At the outer end of each motor pod on a ball server, a cap covers the live tags and anchors the motor's lead. From the pod's end face, the motor's can stands out 1.8 mm, its 10 mm end boss 4.3 and its two tags, 18.2 apart, 6.8. The pod is 31.5 mm across there, with a 7 mm wide ridge on each side whose pilot hole for a 2.2 mm screw, 9 deep, lies 18.3 from the centre. The lead is 2.6 mm thick and carries a crimped clip 4.6 across and 3 long. It must leave downward on both pods, though one pod is the other turned half a turn. The ball wheel draws cooling air through the motor and out by two 5 mm vents in the pod's floor, so the cap must let that air in. At worst the loaded machine hangs from the lead, 22 N. Supply 40,000 a year for indoor use.

The lead decides the height. It has to turn from the tags to the side wall, so its hole sits 11.3 mm above the rim and the cap is 16 mm high, with 7.6 mm free above the tags.

The hole is 3 mm, so the lead slides through and the 4.6 mm clip doesn't. A 22 N pull presses the clip on a ring of 9.6 mm², or 2.3 MPa, which a 1.6 mm ABS wall stands.

The two screw ears lie opposite each other, so the same cap fits turned by half a turn, and both leads can hang down. The ears are 8.5 high, with the screw heads sunk to 5 mm, so a 13 mm screw reaches 8 mm into its pilot. The cap draws straight off its core; only the lead's hole needs a side pin.

The gap round the lead is only 1.8 mm², and the pod's two vents are 39 mm², so that gap alone would starve the motor of air. The cap's end therefore has two 5 mm holes, together 39 mm² too. They lie 10 mm apart and 8 mm off the centre on the side away from the lead, where they clear the tags and the clip and still draw straight.

The model, in CadQuery:

```python
"""Motor cap."""

import math
import cadquery as cq

DRAFT = 1.0
RIB_DRAFT = 0.5
SMALL_CLEAR = 2.5
SMALL_WELL = 4.6
HOUSING_HALF = 17.5
POD_D, POD_END, CAP_END, CAP_WALL, POD_SCREW, POD_RIDGE, POD_BLEND, CAP_EAR, CAP_SEAT = 32, 43, 59, 1.6, 18.3, 7, 3, 8.5, 5
LEAD_Z = 11.3
LEAD_HOLE = 3
CAP_VENT, CAP_VENTS_AT = 5, [(-5, 8), (5, 8)]  # let in the air that the wheel draws through the motor


def tan(angle):
    return math.tan(math.radians(angle))


def post(d, z0, z1, draft=RIB_DRAFT, at=((0, 0),)):
    """Round posts or holes along z: d across at z0, and narrower by their draft at z1."""
    return cq.Workplane("XY", origin=(0, 0, z0)).pushPoints(at).circle(d / 2).extrude(z1 - z0, taper=draft)


def pod_plan(d, ridge):
    """A motor's pod with the two ridges for its cap's screws."""
    r, half = d / 2, ridge / 2
    # each blend runs from the ridge's side at x = blend_x to the pod's circle at (x, y)
    blend_x = math.sqrt((r + POD_BLEND) ** 2 - (half + POD_BLEND) ** 2)
    x = blend_x * r / (r + POD_BLEND)
    y = (half + POD_BLEND) * r / (r + POD_BLEND)
    return (
        cq.Workplane("XY")
        .moveTo(POD_SCREW, -half)
        .threePointArc((POD_SCREW + half, 0), (POD_SCREW, half))
        .lineTo(blend_x, half)
        .tangentArcPoint((x, y), relative=False)
        .threePointArc((0, r), (-x, y))
        .tangentArcPoint((-blend_x, half), relative=False)
        .lineTo(-POD_SCREW, half)
        .threePointArc((-POD_SCREW - half, 0), (-POD_SCREW, -half))
        .lineTo(-blend_x, -half)
        .tangentArcPoint((-x, -y), relative=False)
        .threePointArc((0, -r), (x, -y))
        .tangentArcPoint((blend_x, -half), relative=False)
        .close()
    )


CAP_D = POD_D - 2 * (POD_END - HOUSING_HALF + 1) * tan(RIB_DRAFT)
CAP_L = CAP_END - POD_END
SCREWS_AT = [(-POD_SCREW, 0), (POD_SCREW, 0)]


def lead_hole(reach):
    start = CAP_D / 2 - CAP_WALL - 1
    return (
        cq.Workplane("XZ", origin=(0, 0, LEAD_Z))
        .workplane(offset=start)
        .circle(LEAD_HOLE / 2)
        .extrude(CAP_D / 2 + reach - start)
    )


eared = pod_plan(CAP_D, POD_RIDGE).extrude(CAP_EAR, taper=DRAFT)
cap = (
    post(CAP_D - 2 * CAP_EAR * tan(DRAFT), CAP_EAR, CAP_L, DRAFT)
    .faces(">Z")
    .edges()
    .fillet(1.2)
    .union(eared)
    .cut(post(CAP_D - 2 * CAP_WALL, 0, CAP_L - CAP_WALL, DRAFT))
    .cut(post(SMALL_CLEAR, 0, CAP_SEAT, -RIB_DRAFT, SCREWS_AT))
    .cut(post(SMALL_WELL - 0.2, CAP_SEAT, CAP_EAR, -RIB_DRAFT, SCREWS_AT))
    .cut(lead_hole(1))
    .cut(post(CAP_VENT, CAP_L - CAP_WALL, CAP_L, at=CAP_VENTS_AT))
)

result = cap
```
